Design the enclosure for an outdoor gas meter's electronics, with a separate rear room for site wiring. Datum: the middle of its 100 mm length. M88 x 1.5 covers with 98 mm rims close both ends; their 89 mm collars reach 3.5 mm past the seats of 86 x 2 O-rings. It swivels on a stem's shoulder 79 mm below, round a 30 mm long spigot, 21.95 mm across for the first 21 mm and 19 mm beyond, with a track at 11 mm for an M6 x 12 screw and a 16 x 2 O-ring at 25 mm. Its stop takes 9 N·m. Leads with an 11 mm plug come up the axis to the front room. Boards 72 mm across sit 13 mm forward, on four M3 at 29 mm radius, and 14 mm back, on three. Eight M4 feedthroughs link the rooms. Two M20 x 1.5 cable fittings enter 30 mm up. Add a 92 x 28 mm plate and M4 earth screws. IP65; 3,000 yearly.

Two rooms, posts and a neck in one piece, 3,000 times a year, suit die casting. I take A380, powder coated, with threads, seal faces and earth pads bare.

The dividing wall is 5 mm thick. Near the bottom it steps 13 mm to the rear, so the 11.5 mm lead hole on the stem's axis opens into the electronics room. Cores form both rooms with 1.4° of draft, and the board posts have 3°. Machined faces carry 0.5 mm of stock.

The barrel is 95 mm across, which leaves 3.5 mm outside the cover threads. A recess 0.6 mm deep and a stop face at 2.5 mm set each cover's O-ring squeeze. A rib below holds M6 screws that lock the covers.

The neck is bored 22 mm for the spigot and 19.2 mm for its O-ring. The swivel screw needs more thread than the neck's 5 mm wall, so a lug gives it 10 mm, below the seal. Cable entries have flat machined faces for their washers.

The part in build123d (millimetres):

```python
"""Housing."""

from math import cos, hypot, radians, sin, tan
from build123d import *

SEAL_DEPTH = 1.6
HEX_TOP = 146
HEAD_Z = 225
FINE = 1.5  # pitch of the cover and entry threads
DRAFT, CORE_DRAFT, POST_DRAFT, BLEND = 2, 1.4, 3, 1.5
STOCK = 0.5  # cast on where a face is machined
BARREL_D, BARREL_L = 95, 100
END = BARREL_L / 2
COVER_THREAD, COVER_THREAD_L, COVER_BORE_L = 88, 17, 20  # M88 x 1.5
SEAL_RECESS_D, COLLAR_SEAT_D, COLLAR_SEAT_L = 93, 89.2, 2.5  # for a cover's O-ring and its collar
WALL_FRONT, WALL_BACK = -7, -2  # dividing wall
WALL_STEP, WALL_SLOPE, FRONT_KNEE, BACK_KNEE = 13, 8, -27, -24  # it steps back round the lead hole
NECK_D, NECK_END = 32, HEX_TOP - HEAD_Z
NECK_SEAT, NECK_SEAT_L, NECK_DRILL, NECK_EDGE = 22, 22, 20.5, 0.5
NECK_BORE, NECK_BORE_L, NECK_LEAD_IN, LEAD_HOLE = 19.2, 34, 1.1, 11.5  # the probe's plug passes the lead hole
LUG_D, LUG_X, LUG_RISE, LUG_W = 20, 13, 11, 34
LUG_Z = NECK_END + LUG_RISE
LUG_CORE_D, LUG_CORE_L, LUG_CORES = 8, 16, ((16, -9.5), (16, 9.5))  # open downward
SET_SCREW = 6
SET_CORE_L = 12
RIB_W = 14
LOCK_Z = -52.5
LOCK_SEAT_D = 10.5
LOCK_SEAT_L, LOCK_TAP = 7, (6, 18.5, 20)
LOCK_CORE_D, LOCK_CORE_L = 4.6, 20
RIB_POCKET, RIB_POCKET_X, RIB_POCKET_DEPTH = (10, 8), 21.5, 10
ENTRY_X, ENTRY_Z, ENTRY_D, ENTRY_FACE = 10, 30, 28, 55
ENTRY_THREAD, ENTRY_TAP_L, ENTRY_BORE_L = 20, 19, 22  # cable entries M20 x 1.5, IEC 60423
PAD_FACE, PLATE_L, PLATE_H = 52, 92, 28
PAD_RECESS = (76, 22)
PLATE_CORNER = 1
RIVET_PITCH = (83, 19)
RIVET_D = 2
RIVET_HOLE_L = 5.5
EARTH_FACE, EARTH_Z, EARTH_W, EARTH_H = 48, -32, 9, 20
EARTH_X = 28
EARTH_TAP = (4, 9.5, 11)
POST_D, POST_TAP = 7, (3, 7.5, 9)
STACK_R, STACK_FOOT = 29, 13  # the posts of the board stack
TERMINAL_FOOT, TERMINAL_POSTS = 14, ((-27, 7), (27, 7), (0, -26))
EARTH_FOOT, EARTH_POST = 8, (0, 31)  # behind the way of the site cable's wires into the terminals
FILTER_GRID, FILTER_Z, FILTER_THREAD = (10, 10, 4, 2), -10, 4
COVER_GAP = 1
SEAL_RECESS_L = SEAL_DEPTH - COVER_GAP
UP = (Align.CENTER, Align.CENTER, Align.MIN)
DOWN = (Align.CENTER, Align.CENTER, Align.MAX)
FRONT = Plane((0, 0, 0), x_dir=(0, -1, 0), z_dir=(-1, 0, 0))
REAR = Plane.YZ
NEAR = Plane.XZ
FAR = Plane((0, 0, 0), x_dir=(-1, 0, 0), z_dir=(0, 1, 0))
BELOW = Plane((0, 0, NECK_END), x_dir=(1, 0, 0), z_dir=(0, 0, -1))
COARSE = {3: 0.5, 4: 0.7, 6: 1}


def polar(radius, angle):
    return radius * cos(radians(angle)), radius * sin(radians(angle))


def circle_of(radius, count, first=0):
    return [polar(radius, first + 360 * k / count) for k in range(count)]


def grid_of(grid, centre=(0, 0)):
    dx, dy, nx, ny = grid
    return [(centre[0] + dx * (i - (nx - 1) / 2), centre[1] + dy * (j - (ny - 1) / 2)) for i in range(nx) for j in range(ny)]


def lean(length, angle):
    return length * tan(radians(angle))


STACK_PLACES = circle_of(STACK_R, 4, 45)
FILTER_PLACES = grid_of(FILTER_GRID, (0, FILTER_Z))
RIVET_PLACES = grid_of((*RIVET_PITCH, 2, 2))


def section(*points, rounded=None):
    """Half a section about z, from (radius, height) corners; rounded maps a corner to its radius."""
    with BuildSketch(Plane.XZ, mode=Mode.PRIVATE) as half:
        with BuildLine():
            Polyline(*points, close=True)
        make_face()
        for corner, radius in (rounded or {}).items():
            fillet(half.vertices().sort_by_distance((*corner, 0))[0], radius)
    return half.sketch.face()


def tapped(size, thread_depth, drill_depth, pitch=None):
    """The room of a blind tapped hole, from z = 0 down."""
    with BuildPart(mode=Mode.PRIVATE) as hole:
        Cylinder(size / 2, thread_depth, align=DOWN)
        Cylinder((size - (pitch or COARSE[size])) / 2, drill_depth, align=DOWN)
    return hole.part


def on(plane, offset, places):
    return [plane.offset(offset) * Pos(place) for place in places]


def housing_room(plane, x, knee, posts):
    """The room that a core leaves between one end of the barrel and the dividing wall; each of posts is a diameter, a top and its places."""
    outside = plane.z_dir.X * BARREL_L
    with BuildPart(mode=Mode.PRIVATE) as room:
        with BuildSketch(plane.offset(END + STOCK)):
            Circle((COVER_THREAD - FINE) / 2 - STOCK)
        extrude(amount=-BARREL_L, taper=CORE_DRAFT)
        with BuildSketch(NEAR):
            with BuildLine():
                Polyline((x, END), (x, knee), (x + WALL_STEP, knee - WALL_SLOPE), (x + WALL_STEP, -END), (outside, -END), (outside, END), close=True)
            make_face()
        extrude(amount=BARREL_D, both=True, mode=Mode.INTERSECT)
        fillet([edge for edge in room.edges() if all(abs(v.X) < END for v in edge.vertices())], BLEND)
        for d, top, places in posts:
            with Locations(on(plane, top, places)):
                add(post(d, top - plane.z_dir.X * x), mode=Mode.SUBTRACT)
    return room.part


def post(d, height):
    """A cast post, from its top at z = 0 down."""
    root = (d / 2 + lean(height, POST_DRAFT), -height)
    with BuildPart(mode=Mode.PRIVATE) as boss:
        revolve(section((0, 0), (d / 2, 0), root, (root[0] + 1.1, -height), (0, -height - 1), rounded={root: 1}), Axis.Z)
    return boss.part


def electronics_room():
    return housing_room(FRONT, WALL_FRONT, FRONT_KNEE, [(POST_D, STACK_FOOT, STACK_PLACES)])


def terminal_room():
    return housing_room(REAR, WALL_BACK, BACK_KNEE, [(POST_D, TERMINAL_FOOT, TERMINAL_POSTS), (POST_D + 1, EARTH_FOOT, [EARTH_POST])])


def lock_core():
    """The cored lead of a lock screw's hole, from z = 0 down."""
    seat, pin, floor = LOCK_SEAT_D / 2 - STOCK, LOCK_CORE_D / 2, STOCK - LOCK_SEAT_L
    with BuildPart(mode=Mode.PRIVATE) as core:
        revolve(section((0, STOCK), (seat, STOCK), (seat - lean(LOCK_SEAT_L, 2 * DRAFT), floor), (pin, floor),
                        (pin - lean(LOCK_CORE_L + floor, DRAFT), -LOCK_CORE_L), (0, -LOCK_CORE_L)), Axis.Z)
    return core.part


def on_barrel(edge):
    return all(abs(hypot(p.Y, p.Z) - BARREL_D / 2) < 0.01 and abs(p.X) < END for p in edge.positions([0, 0.5, 1]))


def housing_casting():
    with BuildPart(mode=Mode.PRIVATE) as casting:
        with BuildSketch(NEAR.offset(PAD_FACE)):  # nameplate pad
            RectangleRounded(PLATE_L, PLATE_H, PLATE_CORNER)
        extrude(amount=-9, taper=-DRAFT)
        with BuildSketch(NEAR.offset(PAD_FACE)):
            RectangleRounded(*PAD_RECESS, 3)
        extrude(amount=-9, taper=2 * DRAFT, mode=Mode.SUBTRACT)
        with BuildSketch(on(NEAR, ENTRY_FACE + STOCK, [(ENTRY_X, ENTRY_Z)])[0]):  # cable entry
            Circle(ENTRY_D / 2 - 0.5)
        extrude(amount=-ENTRY_FACE - STOCK, taper=-1)
        with BuildSketch(on(NEAR, LUG_W / 2, [(LUG_X, LUG_Z)])[0]):  # lug on the neck
            Circle(LUG_D / 2)
        extrude(amount=-LUG_W / 2, taper=-DRAFT)
        mirror(about=Plane.XZ)
        with BuildSketch(on(FAR, EARTH_FACE, [(-EARTH_X, EARTH_Z + (EARTH_H - EARTH_W) / 2)])[0]):
            SlotOverall(EARTH_H, EARTH_W, rotation=90)
        extrude(amount=-EARTH_FACE / 2, taper=-DRAFT)
        with BuildSketch(REAR) as barrel:  # barrel, with the rib for the cover locks
            Circle(BARREL_D / 2)
            with Locations((0, LOCK_Z / 2)):
                SlotCenterToCenter(-LOCK_Z, RIB_W, rotation=90)
            fillet(barrel.vertices().filter_by_position(Axis.Y, LOCK_Z + 1, -1), BLEND)
        extrude(amount=END + STOCK, both=True)
        with BuildSketch(FAR.offset(RIB_W / 2)):
            with Locations((-RIB_POCKET_X, LOCK_Z), (RIB_POCKET_X, LOCK_Z)):
                RectangleRounded(*RIB_POCKET, 2)
        extrude(amount=-RIB_POCKET_DEPTH, taper=POST_DRAFT, mode=Mode.SUBTRACT)
        Cylinder(NECK_D / 2, STOCK - NECK_END, align=DOWN)
        fillet(casting.edges().filter_by(on_barrel), BLEND / 2)
        add([electronics_room(), terminal_room()], mode=Mode.SUBTRACT)
        with Locations(on(FRONT, END, [(0, LOCK_Z)]) + on(REAR, END, [(0, LOCK_Z)])):
            add(lock_core(), mode=Mode.SUBTRACT)
        for plane, x in ((NEAR, ENTRY_X), (FAR, -ENTRY_X)):  # cored holes
            with BuildSketch(on(plane, ENTRY_FACE + STOCK, [(x, ENTRY_Z)])[0]):
                Circle((ENTRY_THREAD - FINE) / 2 - STOCK)
            extrude(amount=10 - ENTRY_FACE, taper=CORE_DRAFT, mode=Mode.SUBTRACT)
        with BuildSketch(on(REAR, LUG_X + LUG_D / 2 + 1, [(0, LUG_Z)])[0]):
            Circle(LOCK_CORE_D / 2)
        extrude(amount=-SET_CORE_L, taper=POST_DRAFT, mode=Mode.SUBTRACT)
        with BuildSketch(BELOW.offset(STOCK)):
            with Locations(*LUG_CORES):
                Circle(LUG_CORE_D / 2)
        extrude(amount=-LUG_CORE_L, taper=POST_DRAFT, mode=Mode.SUBTRACT)
        with BuildSketch(BELOW.offset(STOCK)):
            Circle(NECK_DRILL / 2 - STOCK)
        extrude(amount=-NECK_BORE_L, taper=CORE_DRAFT, mode=Mode.SUBTRACT)
    return casting.part


entries = on(NEAR, ENTRY_FACE, [(ENTRY_X, ENTRY_Z)]) + on(FAR, ENTRY_FACE, [(-ENTRY_X, ENTRY_Z)])
with BuildPart() as housing:
    add(housing_casting())
    for face in (FRONT.offset(END), REAR.offset(END), NEAR.offset(ENTRY_FACE), FAR.offset(ENTRY_FACE), BELOW):
        split(bisect_by=face, keep=Keep.BOTTOM)
    with Locations(FRONT.offset(END), REAR.offset(END)):
        add(tapped(COVER_THREAD, COVER_THREAD_L, COVER_BORE_L, FINE), mode=Mode.SUBTRACT)
        Hole(COLLAR_SEAT_D / 2, COLLAR_SEAT_L)
        Hole(SEAL_RECESS_D / 2, SEAL_RECESS_L)
        with Locations((0, LOCK_Z)):
            Hole(LOCK_SEAT_D / 2, LOCK_SEAT_L)
            add(tapped(*LOCK_TAP), mode=Mode.SUBTRACT)
    with Locations(entries):
        add(tapped(ENTRY_THREAD, ENTRY_TAP_L, ENTRY_BORE_L, FINE), mode=Mode.SUBTRACT)
    with Locations(BELOW):
        CounterSinkHole(NECK_SEAT / 2, NECK_SEAT / 2 + NECK_EDGE, NECK_SEAT_L, 60)
        with Locations((0, 0, -NECK_SEAT_L)):
            Cone(NECK_BORE / 2, NECK_DRILL / 2, NECK_LEAD_IN, align=DOWN, mode=Mode.SUBTRACT)
        Hole(NECK_BORE / 2, NECK_BORE_L)
        Hole(LEAD_HOLE / 2, NECK_BORE_L + 5)
    with Locations(on(REAR, 0, [(0, LUG_Z)])):
        Cylinder(SET_SCREW / 2, NECK_D, align=UP, mode=Mode.SUBTRACT)
    with Locations(on(FRONT, STACK_FOOT, STACK_PLACES) + on(REAR, TERMINAL_FOOT, TERMINAL_POSTS)):
        add(tapped(*POST_TAP), mode=Mode.SUBTRACT)
    with Locations(on(REAR, EARTH_FOOT, [EARTH_POST]) + on(FAR, EARTH_FACE, [(-EARTH_X, EARTH_Z)])):
        add(tapped(*EARTH_TAP), mode=Mode.SUBTRACT)
    with Locations(on(REAR, 0, FILTER_PLACES)):
        Hole(FILTER_THREAD / 2, -WALL_FRONT)
    with Locations(on(NEAR, PAD_FACE, RIVET_PLACES)):
        Hole(RIVET_D / 2, RIVET_HOLE_L)

result = housing.part
```
